On top of a robot's base, a round sheet panel with the sockets and the fan closes an opening in a thin sheet lid. Dust and drips from overhead pipes must not pass between the two. With the opening's centre as datum, the opening is 226 mm across and the panel 270 mm. Six M4 screws hold the panel on a 250 mm circle, the first at 30 degrees. Each passes a steel shim ring, 8 mm across and 1 mm thick, between lid and panel. The panel comes off for service. The yearly number is 200.

Both faces are thin sheet, so the seal must close under little force. I use closed-cell foam, which takes up no water, 1.5 mm thick. The shims stop the panel at 1 mm, a squeeze of one third, and keep the screws from bending the sheet into the foam.

The ring follows the panel's 270 mm edge outside. Inside it ends at 230 mm, 2 mm back from the lid's opening, so that it does not hang into the way of the leads and the fan when the panel is lifted. That makes it 20 mm wide. The screw circle runs through its middle, and the 8 mm holes for the shims leave 6 mm of foam on either side. It is die cut from sheet in one stroke.

The part in FreeCAD (millimetres):

```python
"""Interface gasket."""

import math

import FreeCAD as App
import Part
from FreeCAD import Vector

GASKET_FREE = 1.5
GASKET_LAP = 2
LID_HOLE = 226
PLATE_D = 270
PLATE_SCREW_R = 125
PLATE_SCREWS = 6
PLATE_SHIM = (8, 4.1)  # rings that set the squeeze of its gasket


def polar(radius, degrees):
    return radius * math.cos(math.radians(degrees)), radius * math.sin(math.radians(degrees))


def circle_of(radius, count, start=0):
    return [polar(radius, start + 360 * k / count) for k in range(count)]


PLATE_HOLES = circle_of(PLATE_SCREW_R, PLATE_SCREWS, 30)

gasket = Part.makeCylinder(PLATE_D / 2, GASKET_FREE)
holes = [Part.makeCylinder(LID_HOLE / 2 + GASKET_LAP, GASKET_FREE)]
for x, y in PLATE_HOLES:
    holes.append(Part.makeCylinder(PLATE_SHIM[0] / 2, GASKET_FREE, Vector(x, y, 0)))
gasket = gasket.cut(holes)

result = gasket
Part.show(result)
```
